This piece stands on a table and holds the first servo of a hand-guided desk arm. Heights are from the table; "ahead" and "behind" are from the servo's vertical output axis.

- Servo: 45.2 long, 24.7 wide, 31.8 high, middle 47 up, front end 10.1 ahead. Raised covers add 1.1 on its top (14 wide, from 11.5 to 34 behind) and 2.1 on its underside (18.6 wide, from 17 to 29.5 behind). M2 screws enter its top 29 behind and its underside 32.75 behind, 10.25 to each side.
- The next link's jaws, 24 wide at the axis, lie between 19.6 and 29.1 up and from 64.9 up. They swing 90 degrees each way; 6 degrees further on the left the upper one lands on this piece with 290 N.
- A band drops over the servo, rests 38.7 up and takes an M2 tapping screw on each side, 50.3 behind and 48.6 up.
- A lead with a 9.2 × 3.6 plug comes from behind to the servo's underside.
- Overturning load: 10 N m.
- Foot: at most 130 wide, 100 deep; M5 bolts or clamps.
- Dry rooms, 30 °C; 100 a year.

The jaws need the servo's head free above and below, so I hold it by its tail in a tower that narrows towards the axis and lets them swing past. The upper jaw lands on the tower's flank, where a screw recess leaves 0.9 mm of wall; that needs a test.

The foot spreads to 110.6 × 88.5 mm. Its bolts stand 71 mm apart lengthwise and 56 and 64 mm across. Sideways, 10 N m over about 60 mm is 167 N, shared by two bolts. Recesses 5 mm deep put M5 cap heads flush with the foot's top at 17.5 mm, 2.1 mm under the lower jaw. Clamps can grip the rear corners.

A 14 × 8 mm tunnel passes the plug. A ledge at 38.7 mm carries the band.

I print it in PLA, which is cheap and stiff enough at 30 °C. It lies on its back, so the diamond holes of the foot stand on their points and need no support. The tower's back hangs 1.7 mm over the bed and does need a thin support. The sole is an open waffle under a 1.8 mm roof, which saves plastic.

CAD program (CadQuery, mm):

```python
"""Base."""

import math
import cadquery as cq

J1_HEIGHT = 47                        # middle of the base servo
HEAD, TAIL, CASE_HALF, LEDGE = 10.1, 35.1, 12.35, 15.9
FRONT_COVER = (-34, -11.5, 7, 17)     # raised cover: from x, to x, half width, height
REAR_COVER = (-29.5, -17, 9.3, 18)
FRONT_HOLES_X = -29
REAR_HOLES_X = -32.75
HOLES_Y = 10.25
PILOT_D, PILOT_DEPTH = 1.5, 5.5
RUNNING = 0.1
M2_CLEAR = 2.2
M2_RECESS = 4.2
M2_FLOOR = 2
POCKET_PLAY = 0.25
LEAD_IN = 0.5
RIB_WIDTH, FLANK_RIB_AT, LEDGE_RIB_AT, POCKET_RAMP = 1.2, 14, 10.9, 1.5      # crush ribs in the servo pockets, and their lead-in
POCKET_HALF, POCKET_LEDGE = CASE_HALF + POCKET_PLAY, LEDGE + POCKET_PLAY
POCKET_FLOOR, M2_SEAT = -TAIL - RUNNING, LEDGE + M2_FLOOR
SOLE_ROOF = 1.8
DIAMOND_ROUND = 0.5                   # corners of the lattice holes
FAR = 70                              # reach of a cut that runs out of its piece
BASE_BACK, FOOT_TOP, FOOT_ROUND = -63, 17.5, 2.5
FOOT_PLAN = [(-21, -10.5), (0, -10.5, 6), (25.5, -25, 3), (25.5, -31.5, 3), (-17, -55.3, 3), (-27, -55.3, 3),
             (-46.5, -42.5, 3), (BASE_BACK, -42.5, 3)]
TOOTH_FRONT, TOOTH_PITCH, TOOTH_FLAT, TOOTH_H, TEETH = 23.7, 13.8, 6.5, 2.4, 5
HEEL_PAD = 14
GRID_START, GRID_ALONG, GRID_ACROSS, GRID_HOLE = (-21.8, -49.5), (9.7, 5.5), (-7.7, 4.95), (7, 4.4)
GRID_ROWS = [range(4), range(5), range(5), range(4), range(1, 4)]
BOLTS = [(-54.5, -32), (16.5, -28)]   # table bolts: an M5 cap screw, or an M4 with its washer, lies flush under the lower jaw's sweep
BOLT_D, BOLT_RECESS, BOLT_LAND = 5.5, (10, 5), 12.5
PEDESTAL_PLAN = [(-20, -9.4, 1), (-40.5, -20), (BASE_BACK, -20, 1)]
TOWER_BACK, TOWER_HALF, TOWER_WAIST, TOWER_NOSE = -61.3, 19.1, -40.5, (-15.3, -7)
PEDESTAL_TOP, TOWER_TOP, TOWER_ROUND = 38.7, 72.2, 4.5
WELL_AT, TOWER_WELL = -48.5, (13, 18)              # bore and mouth
TOWER_ROOM, TOWER_ROOF = [(-37.5, -5), (-48, -14.5), (-58.8, -14.5, 2)], 5
SOLE_ROOM = [(-23.2, -3), (-31.2, -12.7), (-36, -12.7), (-45, -17), (-59.5, -24.5, 1)]
FOOT_CELL = 0.8                       # the sole is an open waffle: share of the lattice's pitch that is open under each hole
SOLE_RELIEF, BOLT_CORNER = 1.1, (3.15, 0.85)      # the teeth stand round the waffle, whose ribs end above the table
FLANK_MOUTH = -29                     # where the tower's flanks begin beside the servo
TUNNEL = (7, 19.5, 27.5)              # half width, floor, roof
HOLDER_SCREW = (-50.3, 48.6)

FRONT, REAR = 1, -1


def outline(corners, places=((0, 0),)):
    """A closed outline. A corner is (u, v), or (u, v, radius) if it is rounded."""
    face = cq.Face.makeFromWires(cq.Wire.makePolygon([c[:2] for c in corners], close=True))
    for u, v, radius in (c for c in corners if len(c) == 3):
        corner = min(face.Vertices(), key=lambda p: math.dist(p.toTuple()[:2], (u, v)))
        face = face.fillet2D(radius, [corner])
    return cq.Sketch().push(places).face(face.outerWire())


def rectangle(u0, u1, v0, v1):
    return outline([(u0, v0), (u1, v0), (u1, v1), (u0, v1)])


def both_v(half):
    """Half an outline and its mirror image about v = 0."""
    return [*half, *[(c[0], -c[1], *c[2:]) for c in reversed(half) if c[1]]]


def both_u(half):
    return [*half, *[(-c[0], *c[1:]) for c in reversed(half) if c[0]]]


def circles(diameter, places=((0, 0),)):
    return cq.Sketch().push(places).circle(diameter / 2)


def diamonds(size, places):
    """Lattice holes, long in u, with eased corners."""
    return outline(both_v([(-size[0] / 2, 0, DIAMOND_ROUND), (0, -size[1] / 2, DIAMOND_ROUND),
                           (size[0] / 2, 0, DIAMOND_ROUND)]), places)


def along_x(sketch, x0, x1):
    """Extrudes a sketch drawn in (y, z)."""
    return cq.Workplane("YZ", origin=(x0, 0, 0)).placeSketch(sketch).extrude(x1 - x0)


def along_y(sketch, y0, y1):
    """Extrudes a sketch drawn in (x, z)."""
    return cq.Workplane("XZ", origin=(0, y0, 0)).placeSketch(sketch).extrude(y0 - y1)


def along_z(sketch, z0, z1):
    """Extrudes a sketch drawn in (x, y)."""
    return cq.Workplane("XY", origin=(0, 0, z0)).placeSketch(sketch).extrude(z1 - z0)


def case_holes(side):
    return [(FRONT_HOLES_X if side == FRONT else REAR_HOLES_X, y) for y in (HOLES_Y, -HOLES_Y)]


def rib(at, wall, tip):
    """The corners (along, across) of a crush rib that stands on a wall."""
    return [(at - RIB_WIDTH, wall), (at - RIB_WIDTH / 2, tip), (at + RIB_WIDTH / 2, tip), (at + RIB_WIDTH, wall)]


def pocket_section():
    """Across a servo in (y, z): the walls stand clear, and two crush ribs in each of the four touch the case."""
    quarter = [*rib(LEDGE_RIB_AT, POCKET_LEDGE, LEDGE), (POCKET_HALF, POCKET_LEDGE),
               *[(y, z) for z, y in reversed(rib(FLANK_RIB_AT, POCKET_HALF, CASE_HALF))]]
    return outline(both_u(both_v(quarter)))


def servo_pocket():
    """The room for a servo, which slides in tail first."""
    room = along_x(pocket_section(), POCKET_FLOOR, HEAD)
    for side, (start, _, half, height) in ((FRONT, FRONT_COVER), (REAR, REAR_COVER)):
        half += POCKET_PLAY
        room = room.union(along_z(rectangle(start - POCKET_PLAY, HEAD, -half, half), 0, side * (height + POCKET_PLAY)))
    return room


def case_fixing(side, out):
    """Holes and recesses for the two M2 screws on one side of a servo."""
    holes = along_z(circles(M2_CLEAR, case_holes(side)), side * LEDGE, side * M2_SEAT)
    return holes.union(along_z(circles(M2_RECESS, case_holes(side)), side * M2_SEAT, side * out))


def tower_plan():
    nose_x, nose_y = TOWER_NOSE
    return outline(both_v([(nose_x, nose_y, 7), (TOWER_WAIST, -TOWER_HALF), (TOWER_BACK, -TOWER_HALF, 2)]))


def steps(i, j):
    return cq.Vector(GRID_ALONG) * i + cq.Vector(GRID_ACROSS) * j


def grid_point(i, j):
    return (cq.Vector(GRID_START) + steps(i, j)).toTuple()[:2]


grid = [grid_point(i, j) for j, row in enumerate(GRID_ROWS) for i in row]


def cells(share, places, height):
    """Open cells of the lattice under both feet, from the table up."""
    corners = [(*(steps(i, j) * (share / 2)).toTuple()[:2], DIAMOND_ROUND) for i, j in ((1, 1), (-1, 1), (-1, -1), (1, -1))]
    return along_z(outline(corners, places).clean(), 0, height).mirror("XZ", union=True)


bolts = both_v(BOLTS)
waffle = [hole for hole in grid[:-1] if min(math.dist(hole, bolt) for bolt in BOLTS) > BOLT_LAND]
ramp = POCKET_PLAY + LEAD_IN

tower_lip = along_z(tower_plan(), J1_HEIGHT + LEDGE, TOWER_TOP).faces("<Z").edges().chamfer(ramp)
pedestal_lip = along_z(outline(both_v(PEDESTAL_PLAN)), FOOT_TOP, J1_HEIGHT - LEDGE).faces(">Z").edges().chamfer(ramp)

# the servo pocket's lead-in follows the noses of tower and pedestal
mouth = (
    along_z(rectangle(POCKET_FLOOR, 0, -POCKET_HALF, POCKET_HALF), J1_HEIGHT - LEDGE - ramp, J1_HEIGHT + LEDGE + ramp)
    .cut(tower_lip)
    .cut(pedestal_lip)
    .cut(along_z(rectangle(-FAR, FAR, -FAR, FAR), J1_HEIGHT - LEDGE, J1_HEIGHT + LEDGE))
    .union(along_z(outline(both_v([(FLANK_MOUTH - POCKET_RAMP, -CASE_HALF), (FLANK_MOUTH, -CASE_HALF - ramp),
                                   (0, -CASE_HALF - ramp)])),
                   J1_HEIGHT - POCKET_LEDGE, J1_HEIGHT + POCKET_LEDGE))
)

tower = (
    along_x(outline(both_u([(TOWER_HALF, PEDESTAL_TOP), (TOWER_HALF, TOWER_TOP, TOWER_ROUND)])), TOWER_BACK, 0)
    .intersect(along_z(tower_plan(), PEDESTAL_TOP, TOWER_TOP))
)

# two splayed feet with a toothed sole
base = along_z(outline(both_v(FOOT_PLAN)), 0, FOOT_TOP).faces(">Z").edges().fillet(FOOT_ROUND)
for k in range(TEETH):
    back = TOOTH_FRONT - k * TOOTH_PITCH - TOOTH_FLAT
    gap_end = back + TOOTH_FLAT - TOOTH_PITCH if k < TEETH - 1 else BASE_BACK + HEEL_PAD
    base = base.cut(along_y(outline([(back, 0), (back - TOOTH_H, TOOTH_H), (gap_end, TOOTH_H), (gap_end, 0)]), -FAR, FAR))
base = (
    base
    .cut(along_z(diamonds(GRID_HOLE, both_v(grid)), 0, FOOT_TOP))
    .cut(cells(FOOT_CELL, waffle, FOOT_TOP - SOLE_ROOF))
    .cut(cells(SOLE_RELIEF, [*grid[:-1], grid_point(*BOLT_CORNER)], TOOTH_H))
    .faces(">Z").workplane(origin=(0, 0, FOOT_TOP))
    .pushPoints(bolts).cboreHole(BOLT_D, *BOLT_RECESS)
)

# pedestal, and the tower that holds the first servo by its tail
base = (
    base
    .union(along_z(outline(both_v(PEDESTAL_PLAN)), FOOT_TOP - FOOT_ROUND, PEDESTAL_TOP))
    .union(tower)
    .cut(servo_pocket().translate((0, 0, J1_HEIGHT)))
    .cut(mouth)
    .cut(case_fixing(FRONT, FAR).translate((0, 0, J1_HEIGHT)))
    .cut(case_fixing(REAR, FAR).translate((0, 0, J1_HEIGHT)))
    .faces(">Z").workplane(origin=(WELL_AT, 0, TOWER_TOP))
    .cskHole(*TOWER_WELL, 90)
    .cut(along_z(outline(both_v(TOWER_ROOM)), 0, TOWER_TOP - TOWER_ROOF))
    .cut(along_z(outline(both_v(SOLE_ROOM)), 0, FOOT_TOP - SOLE_ROOF))
)

# tunnel for the lead, and pilots for the band's screws
base = base.cut(along_x(outline(both_u([(TUNNEL[0], TUNNEL[1], 2), (TUNNEL[0], TUNNEL[2], 2)])), BASE_BACK, 0))
for side in (1, -1):
    base = base.cut(along_y(circles(PILOT_D, [HOLDER_SCREW]), side * TOWER_HALF, side * (TOWER_HALF - PILOT_DEPTH)))

result = base
```
